This is the left rear upright of a laboratory machine's frame. Heights are from its foot.
- It stands on a 30 mm wide steel rail and carries another 30 mm wide rail whose underside is at 810.5 mm.
- A 1.5 mm side panel lies on its left face. M4 screws enter at 30, 390 and 770 mm, 15 mm from the rear face.
- A 1.5 mm rear panel lies on its rear face. M4 screws enter at 70, 350 and 730 mm, 15 mm from the left face.
- An earth lug takes an M4 screw in the middle of the front face at 690 mm.
- Load: 600 N down, and 50 N sideways at the top when someone pushes the machine.
- Panels come off for service, so the threads must last.
- Indoors, with occasional splashes. 40 a year.

The rails are 30 mm wide, so a 30 × 30 mm tube meets them flush and gives both panels a flat seat. I take S235 with a 2 mm wall, sawn square to 810.5 mm. It welds easily and is powder coated with the frame. The coating insulates, so a 12 mm circle round the earth lug's hole is masked, and the lug clamps on bare steel. Contact grease under and round the lug keeps splashes from rusting it.

Strength is ample. Treated as a cantilever, 50 N × 810 mm on a section modulus of 1,860 mm³ gives 22 MPa. The 600 N adds about 3 MPa.

The wall is too thin for lasting threads: 2 mm holds fewer than three turns of M4. Each screw therefore gets a rivet nut in a 6 mm hole, seven in all. The given heights keep nuts from neighbouring faces 40 mm apart, so they don't meet inside the tube. I drill after welding, in the frame's jig, because weld shrinkage would otherwise move the holes away from the panels' screws.

The part in CadQuery (millimetres):

```python
"""Corner post, drawn in its place in the machine: z runs from the floor, and the post's foot is at z = 130."""

import cadquery as cq

SHEET = 1.5
DEPTH = 720
PLINTH = 100
DECK = 972
TUBE, TUBE_WALL, TUBE_R = 30, 2, 3  # welded frame
LEFT_X = SHEET + TUBE / 2
REAR_Y = DEPTH - SHEET - TUBE / 2
SILL_TOP, POST_TOP = PLINTH + TUBE, DECK - SHEET - TUBE
PANEL_ROWS = (160, 520, 900)
FRAME_EARTH = (LEFT_X, REAR_Y - TUBE / 2 - 1, 820)
RIVET_D = 6


def square_bar(width, radius):
    """Rounded bar over the post's height, with its middle at LEFT_X, REAR_Y."""
    return (
        cq.Workplane("XY", origin=(LEFT_X, REAR_Y, SILL_TOP))
        .rect(width, width)
        .extrude(POST_TOP - SILL_TOP)
        .edges("|Z")
        .fillet(radius)
    )


post = square_bar(TUBE, TUBE_R).cut(square_bar(TUBE - 2 * TUBE_WALL, TUBE_R - TUBE_WALL))

# Holes for the rivet nuts
left_panel_holes = (
    cq.Workplane("YZ")
    .pushPoints([(REAR_Y, z) for z in PANEL_ROWS])
    .circle(RIVET_D / 2)
    .extrude(SHEET + TUBE_WALL)
)
rear_panel_holes = (
    cq.Workplane("XZ", origin=(0, DEPTH, 0))
    .pushPoints([(LEFT_X, z) for z in (200, 480, 860)])
    .circle(RIVET_D / 2)
    .extrude(SHEET + TUBE_WALL)
)
earth_hole = cq.Workplane("XZ", origin=FRAME_EARTH).circle(RIVET_D / 2).extrude(-(1 + TUBE_WALL))

result = post.cut(left_panel_holes).cut(rear_panel_holes).cut(earth_hole)
```
